We need the left half of a survey drone's fuselage skin, 300 a year, with no costly tooling. Measure x aft from the spinner tip, z up from the ground line.

Outside lines (x: half width, top): 43: 23, 173; 345: 66, 198; 620: 46, 180; 875: 22, 163; 1254: 14.5, 160. It meets the right half on the centre plane and a floor board at z 81 to 84.

Leave room for the hatch (x 146 to 300, above z 181), the wing saddle (to x 585, above z 175) and the fin's foot (aft of x 1042, above z 157.5).

On the seam sit a 6.35 mm socket at x 606, a 7 mm button at x 836 and, below, an M3 screw at x 1144. A 5 mm lamp sits at x 176, z 166; tail screws at x 1237 and 1248, z 149. The motor needs air from under the chin.

Carbon members bonded inside, 19 mm apart at the tail, take the bending. The skin carries 235 N of shear between them.

The skin only has to tie the carbon members together: 235 N / (19 × 0.9 mm) = 14 MPa where it is thinnest, which ABS can carry. At 300 a year, sheet formed over a simple mould and then routed suits the tooling limit.

The half leaves its mould sideways, so top and keel slope by 0.03 away from the seam. The wall is about 1.1 mm and thins to about 0.9 at the upper shoulder. The lower edge ends at z 81, level with the floor's underside, so the floor's edge can be bonded inside.

The top opening steps from z 181 under the hatch to 175 under the saddle. Its inside corners have a radius of 6.5 mm, which a router can cut and which spares the sheet a sharp notch.

Two 12 mm holes under the chin let in air. The lamp hole is 5.1 mm. The tail screws get 6.5 mm holes, so that their heads pass through. Socket, button and fin screw each take half a hole from this edge.

The model, in CadQuery:

```python
"""Left shell."""

import math
import cadquery as cq

HULL = [
    (43, 23, 127, 173, 150, 2, 2),
    (52, 27, 123, 177, 150, 2, 2),
    (80, 36, 106, 181, 146, 2.3, 2.2),
    (130, 51, 75, 186, 134, 2.8, 2.5),
    (200, 62, 43, 193, 118, 3.1, 2.6),
    (270, 66, 16, 197, 108, 3.3, 2.6),
    (345, 66, 0, 198, 104, 3.5, 2.6),
    (420, 66, -0.8, 195, 104, 3.8, 2.6),
    (505, 62, -1.1, 190, 104, 4, 2.6),
    (560, 55, 12, 186, 108, 4, 2.6),
    (620, 46, 40, 180, 116, 3.6, 2.5),
    (690, 36, 74, 172, 126, 3, 2.3),
    (775, 28, 98, 166, 134, 2.6, 2.2),
    (875, 22, 113, 163, 139, 2.5, 2.2),
    (1040, 17, 124, 161, 143, 2.6, 2.2),
    (1150, 15.5, 129, 161, 145, 2.6, 2.4),
    (1254, 14.5, 135, 160, 148, 2.6, 2.6),
]
NOSE_X = HULL[0][0]
BOOM_END = HULL[-1][0]
HULL_DRAFT = 0.03  # spine and keel fall away from the seam by this slope
SHELL = 1.1
SHOULDER = 0.84
BOND = 0.18
BELLY_Z = 81
HATCH_X, HATCH_END, HATCH_Z = 146, 296, 181
SADDLE_END = 585
SADDLE_Z = 175
FOOT_X, FOOT_Z = 1042, 157.5  # the fin's foot replaces the top of the boom from here on
TRIM_R = 6.5  # corners of the openings in the shells
LAMP_X, LAMP_Z, SOCKET_X, BUTTON_X, FIN_SCREW_X = 176, 166, 606, 836, 1144
SOCKET_HOLE, BUTTON_HOLE, LAMP_HOLE, KEY_HOLE = 6.5, 7.1, 5.1, 6.5  # SMA bulkhead 1/4-36, 7 mm button, 5 mm lamp, heads of the cheek screws
INLET_D, INLETS = 12, [(72, 38), (92, 32)]  # x and angle from the keel: cooling air enters under the chin and leaves by the camera's well
TAIL_Z = 151
PIVOT_X = 1272
CHEEK_Y = 8.2
CHEEK_TANG = (-41, -6, 2)
CHEEK_SCREWS = (-35, -24)
CHEEK_SCREW_Z = (CHEEK_TANG[1] + CHEEK_TANG[2]) / 2
M3_CLEAR = 3.4


def smooth(rows, x):
    """The row at x, on curves that pass through the rows and never overshoot them."""
    def rate(i):
        return [(v - u) / (rows[i + 1][0] - rows[i][0]) for u, v in zip(rows[i], rows[i + 1])]

    def slope(i):
        if i in (0, len(rows) - 1):
            return rate(min(i, len(rows) - 2))
        return [2 * p * q / (p + q) if p * q > 0 else 0 for p, q in zip(rate(i - 1), rate(i))]

    k = min(max(sum(r[0] <= x for r in rows) - 1, 0), len(rows) - 2)
    h = rows[k + 1][0] - rows[k][0]
    t = (x - rows[k][0]) / h
    if not 0 <= t <= 1:
        end = k + (t > 1)
        return [v + p * (x - rows[end][0]) for v, p in zip(rows[end], slope(end))]
    return [(1 + 2 * t) * (1 - t) ** 2 * a + t * (1 - t) ** 2 * h * p + t * t * (3 - 2 * t) * b + t * t * (t - 1) * h * q
            for a, b, p, q in zip(rows[k], rows[k + 1], slope(k), slope(k + 1))]


def hull_point(x, angle, wall=0.0):
    """A point on the right side, wall under the skin; angle runs from 0 at the keel to 180 at the spine."""
    row, ahead, behind = smooth(HULL, x), smooth(HULL, x - 1), smooth(HULL, x + 1)
    slant = [math.hypot(1, (b - a) / 2) for a, b in zip(ahead, behind)]
    half, mid = row[1] - wall * slant[1], row[4]
    high, n = (row[2] + wall * slant[2] - mid, row[6]) if angle < 90 else (row[3] - wall * slant[3] - mid, row[5])
    s, c = math.sin(math.radians(angle)), abs(math.cos(math.radians(angle)))
    f = (s ** n + c ** n) ** (-1 / n)
    return cq.Vector(x, half * s * f, mid + c * f * (high - math.copysign(HULL_DRAFT * half, high) * s * f))


def hull_y(x, z):
    low, high = 0, 180
    for _ in range(30):
        middle = (low + high) / 2
        low, high = (middle, high) if hull_point(x, middle).z < z else (low, middle)
    return hull_point(x, low).y


def hull(wall, start, end, skirt, thinning=0.0):
    """The right side of the fuselage as one smooth body, carried by skirt past the seam. A wall may thin at the shoulder."""
    stations = [NOSE_X - 6, NOSE_X, 52, 64, 80, *range(100, 900, 25), *range(900, BOOM_END + 40, 45)]
    sections = []
    for x in [start, *(x for x in stations if start + 4 < x < end - 8), end]:
        side = [hull_point(x, 180 * k / 16, wall - thinning * min(0, math.sin(math.pi * k / 8)) ** 2) for k in range(17)]
        (spine, keel), (top, bottom) = (
            (side[-1] + cq.Vector(0, -y, HULL_DRAFT * y), side[0] + cq.Vector(0, -y, -HULL_DRAFT * y)) for y in (0.15, skirt)
        )
        sections.append(cq.Wire.assembleEdges([
            cq.Edge.makeSpline([keel, *side[1:-1], spine], parameters=list(range(17))),
            cq.Edge.makeLine(spine, top),
            cq.Edge.makeLine(top, bottom),
            cq.Edge.makeLine(bottom, keel),
        ]))
    return cq.Solid.makeLoft(sections)


def slab(x0, x1, y0, y1, z0, z1):
    return cq.Workplane().box(x1 - x0, y1 - y0, z1 - z0, centered=False).translate((x0, y0, z0))


def drill(d, at, out, above=1, below=5):
    """A rod through the skin at a point; out points away from the hull."""
    out = out.normalized()
    return cq.Solid.makeCylinder(d / 2, above + below, at - out * below, out)


def top_opening():
    """What hatch and saddle close."""
    return (
        cq.Workplane("XZ")
        .polyline([(HATCH_X, 215), (HATCH_X, HATCH_Z), (HATCH_END + 4, HATCH_Z), (HATCH_END + 22, SADDLE_Z),
                   (SADDLE_END, SADDLE_Z), (SADDLE_END, 215)])
        .close()
        .extrude(100, both=True)
        .edges("|Y and <Z").fillet(TRIM_R)
        .edges(cq.selectors.NearestToPointSelector((HATCH_X, 0, HATCH_Z))).fillet(TRIM_R)
    )


def foot_opening():
    return (
        slab(FOOT_X, BOOM_END + 20, -100, 100, FOOT_Z, 180)
        .edges(cq.selectors.NearestToPointSelector((FOOT_X, 0, FOOT_Z))).fillet(TRIM_R)
    )


def key_holes():
    """The holes at the boom's end, through which the tail cheeks are screwed on"""
    return [drill(KEY_HOLE, cq.Vector(PIVOT_X + x, CHEEK_Y + 7, TAIL_Z + CHEEK_SCREW_Z), cq.Vector(0, 1, 0)) for x in CHEEK_SCREWS]


def air_inlets():
    """The holes under the chin"""
    holes = []
    for x, angle in INLETS:
        along = hull_point(x + 1, angle) - hull_point(x - 1, angle)
        up = hull_point(x, angle + 1) - hull_point(x, angle - 1)
        holes.append(drill(INLET_D, hull_point(x, angle), up.cross(along)))
    return holes


def seam_holes():
    """The holes on the seam: aerial socket, arming button, fin screw."""
    holes = [drill(M3_CLEAR, hull_point(FIN_SCREW_X, 0), cq.Vector(0, 0, -1))]
    for x, d in [(SOCKET_X, SOCKET_HOLE), (BUTTON_X, BUTTON_HOLE)]:
        along = hull_point(x + 3, 180) - hull_point(x - 3, 180)
        holes.append(drill(d, hull_point(x, 180), along.cross(cq.Vector(0, 1, 0))))
    return holes


def make_shell_right():
    shell = (
        cq.Workplane(obj=hull(0, NOSE_X - 6, BOOM_END + 6, skirt=2))
        .intersect(slab(NOSE_X, BOOM_END, BOND / 2, 100, BELLY_Z, 220))
        .cut(cq.Workplane(obj=hull(SHELL, NOSE_X - 8, BOOM_END + 8, skirt=4, thinning=SHELL - SHOULDER)))
        .cut(top_opening())
        .cut(foot_opening())
    )
    for hole in seam_holes() + key_holes() + air_inlets():
        shell = shell.cut(cq.Workplane(obj=hole))
    return shell


lamp = drill(LAMP_HOLE, cq.Vector(LAMP_X, -hull_y(LAMP_X, LAMP_Z), LAMP_Z), cq.Vector(-0.12, -1, 0.5), above=4, below=4)

result = make_shell_right().mirror("XZ").cut(cq.Workplane(obj=lamp))
```
